Please design the working surface of a light fixture welding table. Stops and clamps go into 16 mm system holes, 16.0 to 16.2 mm wide, in a centred grid of 18 x 12 at 50 mm. A stop's locating step enters 3.5 mm and must end inside the hole. A clamp's hook has a 4.5 mm gap for the plate. Tightened hard, its toe pulls up with 3.1 kN under the plate, 21 to 25 mm from the hole's centre in any direction, and its heel presses down with 1.6 kN 18.5 mm behind the centre.

A steel frame carries the underside on teeth 8 mm wide, midway between holes. The spread load is 2,260 N. Magnetic rests cling to the surface and the welder's return lead clips to it. Finished work must be flat within 1 mm. Mass: 16 kg at most. We need 3,000 a year.

The mass limit and the tooling settle the thickness. At 900 x 600 x 4 mm with 216 holes there are 1,983 cm³ of steel, or 15.6 kg. A 5 mm plate would be too heavy and would not enter the hook's gap; a 3 mm plate would let the stops' steps through.

Steel holds the magnets, and S355 stands more toe load than S235. Even so, the peak beside a toe is an estimated 380 MPa at the worst place, above the yield of 355, so this must be tested.

The plate is laser cut from levelled stock, because punching so many holes would bow it. Holes are cut at 16.1 mm, the middle of their tolerance. The outer ones lie 25 mm from the edges, so a toe that faces outward still bears fully. Corners have a 12 mm radius, and three holes at each are countersunk to 19 mm. The surface is oiled, not painted, so that the return lead makes contact.

The part in build123d (millimetres):

```python
"""Top plate."""

from build123d import *

TOP_L, TOP_W, TOP_T, TOP_R = 900, 600, 4, 12
HOLE_D, PITCH, COLUMNS, ROWS = 16, 50, 18, 12
CUT_HOLE_D = HOLE_D + 0.1  # system 16 holes are 16 +0.2; the laser aims at the middle
SINK_D = 19  # three holes at each corner are countersunk


def hole(column, row):
    return (column - (COLUMNS - 1) / 2) * PITCH, (row - (ROWS - 1) / 2) * PITCH


SUNK_HOLES = [hole(c, r) for a, b in ((0, 0), (1, 0), (0, 1)) for c in (a, COLUMNS - 1 - a) for r in (b, ROWS - 1 - b)]

with BuildPart() as plate:
    with BuildSketch():
        RectangleRounded(TOP_L, TOP_W, TOP_R)
        with GridLocations(PITCH, PITCH, COLUMNS, ROWS):
            Circle(CUT_HOLE_D / 2, mode=Mode.SUBTRACT)
    extrude(amount=-TOP_T)
    with Locations(*SUNK_HOLES):
        CounterSinkHole(CUT_HOLE_D / 2, SINK_D / 2, TOP_T, counter_sink_angle=90)

result = plate.part
```
